Please design the mount for a stepper driver board on the flat side of a tilting carriage. It also keeps a bearing cap in its bore. The datum is the board's centre on the carriage face: x right, y up, z outward.

- Board: 50 x 44 mm, 1.6 mm thick, M3 holes at x ±21, y ±14. Pins stick out 2.9 mm behind it and need 2 mm of air. The lid's screws pass through the board and enter your piece by 4.9 mm.
- Bearing cap: 19 mm across, flush with the face, centred at x 9, y 0. Worm thrust pushes it outward with up to 150 N. M3 threads in the carriage at (21.2, −4.4) and (−3.2, 4.4).
- A bronze gear sector, 10 mm wide, sweeps out through the face at x 9, from below up to y −18.8.

Dry shop floor; 30 a year.

Two jobs share one plate: holding the board off metal and holding the cap in. I mill it from 6061-T6, tumble and anodise it.

The plate is an octagon 51 mm across and 4 mm thick, which reaches 0.5 mm past the board at the sides and 3.5 mm above and below. Two countersunk M3 screws, one on each side of the cap, carry the 150 N, 75 N each, and lie flush so that nothing reaches up to the pins.

Four pads at the board's corners rise another 5 mm. The board then sits 9 mm off the carriage, and its longest pins end 2.1 mm above the plate. The pads are threaded M3 right through, so the lid's screws clamp lid and board together.

A 14 mm wide notch in the lower edge, centred at x 9 and reaching up to y −17, lets the sector swing through with 2 mm on each side and at least 1.4 mm above.

The model, in FreeCAD:

```python
"""Driver base. Lies on the tilt carriage and holds the worm cap in. Its pads keep the longest pins 2 mm off its floor, in which the screws are flush."""

import math
import FreeCAD as App
import Part
from FreeCAD import Vector

SIDES = (-1, 1)


def polar(r, angle):
    return r * math.cos(math.radians(angle)), r * math.sin(math.radians(angle))


CLEAR = {2: 2.4, 2.5: 2.9, 3: 3.4, 4: 4.5, 5: 5.5, 6: 6.6, 8: 9, 10: 10.4}
BOARD_HOLES = [(a * 21, b * 14) for a in SIDES for b in SIDES]
DRIVER_W = 51
DRIVER_CORNER = 8
DRIVER_BASE_T = 9
DRIVER_FLOOR = 4
PAD_X = 18.6
MODULE = 1
TEETH = 132
WORM_D = 16
WORM_Z = (MODULE * TEETH + WORM_D) / 2
DRIVER_X = -9
WORM_CAP_SCREWS = [polar(13, a) for a in (-20, 160)]
SECTOR_WAY = [((30, 52), 57), ((-48, 39.5), 63.2), ((-25, 25), 70)]  # the sector's way through the carriage: span across and roof of each step, from the tilt axis; only the first roof, 57, is used here


def octagon(width, corner):
    a, b = width / 2, width / 2 - corner
    corners = [(a, -b), (a, b), (b, a), (-b, a), (-a, b), (-a, -b), (-b, -a), (b, -a)]
    return Part.Face(Part.makePolygon([Vector(x, y, 0) for x, y in corners + corners[:1]]))


def block(x, y, z):
    """A box between limits."""
    size = [abs(b - a) for a, b in (x, y, z)]
    return Part.makeBox(*size, Vector(min(x), min(y), min(z)))


def drilled(points, d, depth):
    """Cutters for holes, from the face down."""
    return [Part.makeCylinder(d / 2, depth, Vector(x, y, z - depth)) for x, y, z in points]


def countersunk(points, size, depth):
    top = 2.24 * size + 0.02
    sink = (top - CLEAR[size]) / 2
    cones = [Part.makeCone(CLEAR[size] / 2, top / 2, sink, Vector(x, y, z - sink)) for x, y, z in points]
    return drilled(points, CLEAR[size], depth) + cones


def board_pads(height, z):
    """The four pads on which the board lies."""
    return [
        block((math.copysign(PAD_X, x), math.copysign(DRIVER_W / 2, x)), (y - 3, y + 3), (z, z + height))
        for x, y in BOARD_HOLES
    ]


part = octagon(DRIVER_W, DRIVER_CORNER).extrude(Vector(0, 0, DRIVER_FLOOR))

# the sector passes here
way = block((-DRIVER_X - 7, -DRIVER_X + 7), (-DRIVER_W, SECTOR_WAY[0][1] - WORM_Z), (0, DRIVER_FLOOR))
way = way.makeFillet(3.5, [e for e in way.Edges if e.BoundBox.ZLength > DRIVER_FLOOR / 2])
part = part.cut(way)

part = part.multiFuse(board_pads(DRIVER_BASE_T - DRIVER_FLOOR, DRIVER_FLOOR)).removeSplitter()

holes = countersunk([(x - DRIVER_X, y, DRIVER_FLOOR) for x, y in WORM_CAP_SCREWS], 3, DRIVER_FLOOR)
holes += drilled([(*p, DRIVER_BASE_T) for p in BOARD_HOLES], 3, DRIVER_BASE_T)
for hole in holes:
    part = part.cut(hole)

result = part.removeSplitter()
Part.show(result)
```
